- Leads air from a robot vacuum's dust box down into its fan.
- Datum: the fan's axis on its flat top; y forward, z up, in mm.
- Fan eye: 26 diameter at the datum, with a foam ring that works at 2 thick.
- Box outlet: 76 × 12, centred at y 41.3, z 10, in a wall that leans back 1° toward its top. A foam ring 4 wide round it works at 2.1 thick and pushes with about 4 N.
- The outlet is reached through an opening that narrows upward to 86 wide at its top, at z 21.
- Two chassis posts, cored for 2.9 screws, end at x ±42, y 20, z 2.
- The deck's underside is at z 28.5.
- Suction up to 2000 Pa. Filtered air, room temperature.
- 60,000 a year.

Air must turn from a wide slot into a round eye within 40 mm. A one-piece ABS moulding has no seam to leak, provided its inside can be cored.

The passage therefore has no undercut. It starts as the full 76 × 12 mm slot and only narrows, with 0.6° of draft, to a round end of 17 mm radius about the fan's axis. One long core leaves through the mouth. Just before the eye the passage is still about 52 × 11.5 mm, or 600 mm², more than the eye's 531 mm², so the duct is not the throttle.

A flange 84 × 20 mm carries the outlet's foam ring. Its face is cut parallel to the leaning wall, so the foam is squeezed evenly. Walls are about 2 mm. Two flat ears rest on the posts and take 2.9 mm screws, which fixes the duct's underside 2 mm above the fan.

The model, in build123d:

```python
"""Fan duct, drawn where it sits in the robot: the brief's datum is at (0, -108, 50) here, with the same axes."""

import math
from build123d import *

SIDES = (-1, 1)  # left, right
WALL = 2.0
DRAFT, RIB_DRAFT = 1.0, 0.6
BIG = dict(d=2.9, head=5.5, high=2.4, pilot=2.3, clear=3.2, boss=6.4)
HEIGHT = 85
BOX_Y = -18.5
BOX_L = 97
BOX_RIM_Z = 78
PORT_W = 76
PORT_H = 12
GASKET_BAND = 4
GASKET_SET = 2.1
OUTLET_Z = 60
FAN_Y = -108
FAN_INLET_D = 26
DUCT_Z, DUCT_SCREW = OUTLET_Z - PORT_H / 2 - WALL, (42, -88)


def polar(r, angle, centre=(0, 0)):
    return centre[0] + r * math.cos(math.radians(angle)), centre[1] + r * math.sin(math.radians(angle))


def lean(height, angle=DRAFT):
    return height * math.tan(math.radians(angle))


def both(*points):
    """Each point and its mirror image, left first."""
    return [(s * x, y) for x, y in points for s in SIDES]


def disc(d, *centres):
    with BuildSketch() as shape:
        with Locations(*(centres or [(0, 0)])):
            Circle(d / 2)
    return shape.sketch


def slab(width, length, *centres, r=0):
    with BuildSketch() as shape:
        with Locations(*(centres or [(0, 0)])):
            RectangleRounded(width, length, r) if r else Rectangle(width, length)
    return shape.sketch


def span(x0, x1, y0, y1, r=0):
    return slab(abs(x1 - x0), abs(y1 - y0), ((x0 + x1) / 2, (y0 + y1) / 2), r=r)


def wrap(*circles):
    """The outline of a band laid round circles (x, y, r), given anticlockwise."""
    ways = [math.degrees(math.atan2(b[1] - a[1], b[0] - a[0]) - math.acos((a[2] - b[2]) / math.dist(a[:2], b[:2]))) for a, b in zip(circles, circles[1:] + circles[:1])]
    with BuildSketch() as shape:
        with BuildLine():
            for k, (x, y, r) in enumerate(circles):
                sweep, (*centre, next_r) = (ways[k] - ways[k - 1]) % 360, circles[(k + 1) % len(circles)]
                ThreePointArc(*[polar(r, ways[k - 1] + sweep * part, (x, y)) for part in (0, 0.5, 1)])
                Line(polar(r, ways[k], (x, y)), polar(next_r, ways[k], centre))
        make_face()
    return shape.sketch


def prism(sketch, z0, z1, draft=0, plane=Plane.XY):
    """The sketch carried from z0 to z1; with draft its sides lean in toward z1."""
    way, solids = Vector(0, 0, z1 - z0), []
    for face in sketch.faces():
        solid = Solid.extrude(face.moved(Pos(0, 0, z0)), way)
        if draft:
            sides = [f for f in solid.faces() if f.bounding_box().size.Z > way.length / 2]
            solid = solid.draft(sides, Plane((0, 0, z0), z_dir=way), draft)
        solids.append(solid.moved(plane.location))
    return solids[0] if len(solids) == 1 else Compound(solids)


def pad(sketch, z0, z1, draft=0, plane=Plane.XY):
    add(prism(sketch, z0, z1, draft, plane).solids())


def pocket(sketch, z0, z1, draft=0, plane=Plane.XY):
    add(prism(sketch, z0, z1, draft, plane).solids(), mode=Mode.SUBTRACT)


def box_wall_y(z):
    """The outside of the dust box's rear wall."""
    return BOX_Y - BOX_L / 2 + lean(BOX_RIM_Z - z)


OUTLET = Pos(0, box_wall_y(OUTLET_Z), OUTLET_Z) * Rot(DRAFT - 90, 0, 0)  # on the box's outside, z into the box


def duct_plan(inset):
    mouth = box_wall_y(OUTLET_Z)
    half = PORT_W / 2 + WALL - inset
    return wrap((0, FAN_Y, FAN_INLET_D / 2 + 6 - inset), (half - 4, mouth - 6, 4), (half - 4, mouth + 6, 4), (4 - half, mouth + 6, 4), (4 - half, mouth - 6, 4))


def duct_room():
    """Formed by a core that leaves through the mouth."""
    mouth = box_wall_y(OUTLET_Z)
    return prism(slab(PORT_W, PORT_H, (0, OUTLET_Z), r=2), -mouth, -FAN_Y + FAN_INLET_D, RIB_DRAFT, plane=Plane.XZ) & prism(duct_plan(WALL), DUCT_Z - 1, HEIGHT)


top, face = DUCT_Z + PORT_H + 2 * WALL, box_wall_y(OUTLET_Z) - GASKET_SET
with BuildPart() as duct:
    pad(duct_plan(0), DUCT_Z, top, RIB_DRAFT)
    flange = span(-PORT_W / 2 - GASKET_BAND, PORT_W / 2 + GASKET_BAND, face - 2.4, face + 4)
    pad(flange, DUCT_Z, OUTLET_Z + PORT_H / 2 + GASKET_BAND, RIB_DRAFT)
    pad(flange, DUCT_Z, OUTLET_Z - PORT_H / 2 - GASKET_BAND)
    for s in SIDES:
        pad(wrap((s * DUCT_SCREW[0], DUCT_SCREW[1], 4.5), (s * 24, DUCT_SCREW[1] + 2, 8)), DUCT_Z, DUCT_Z + WALL)
    pocket(slab(2 * PORT_W, PORT_W), -GASKET_SET, 20, plane=Plane(OUTLET))
    add(duct_room(), mode=Mode.SUBTRACT)
    pocket(disc(FAN_INLET_D, (0, FAN_Y)), DUCT_Z, DUCT_Z + 2.8)
    pocket(disc(BIG["clear"], *both(DUCT_SCREW)), DUCT_Z, DUCT_Z + WALL)

result = duct.part
```
